Please design the skin that closes the portal's header, the same at front and back, so 40 a year. It bridges the 1,530 mm between two column skins of 1.2 mm steel, and the joints mustn't show after painting.

Heights from its lower edge: a 1.2 mm soffit sheet, then a 90 mm high steel tube, then a 2 mm roof sheet. The skin lies against the tube and hides the edges of both sheets. It carries no load but a small name plate, 320 x 60. People reach up and touch its long edges, and the room is damp.

The stack behind is 1.2 + 90 + 2 = 93.2 mm, so the skin is a flat strip of 1,530 x 93.2 that ends level with soffit and roof. The tube backs it over nearly its full height, so it needs no folds.

DC01 of 1.2 mm is as thick as the column skins. The butt joints can be welded and ground flush, and paint then covers them and keeps out the damp.

The edges are treated differently. The two long ones are ground 0.3 mm, since hands touch them. The short ends stay square for their butt welds. There are no holes, as the name plate can be glued on.

CAD program (CadQuery, mm):

```python
"""Header face."""

import cadquery as cq

OPEN_U = 765
TOP_Z = 2100
TUBE_H = 90
SKIN = 1.2
COVER_T = 2
EDGE_BREAK = 0.3  # on the cut edges that a hand meets
ROOF_Z = TOP_Z - COVER_T
HEAD_Z = ROOF_Z - TUBE_H
SOFFIT_Z = HEAD_Z - SKIN


def make_header_face():
    return (
        cq.Workplane("XY")
        .box(2 * OPEN_U, TOP_Z - SOFFIT_Z, SKIN, centered=(True, False, True))
        .edges("|X")
        .chamfer(EDGE_BREAK)  # the ends stay square for their butt welds
    )


result = make_header_face()
```
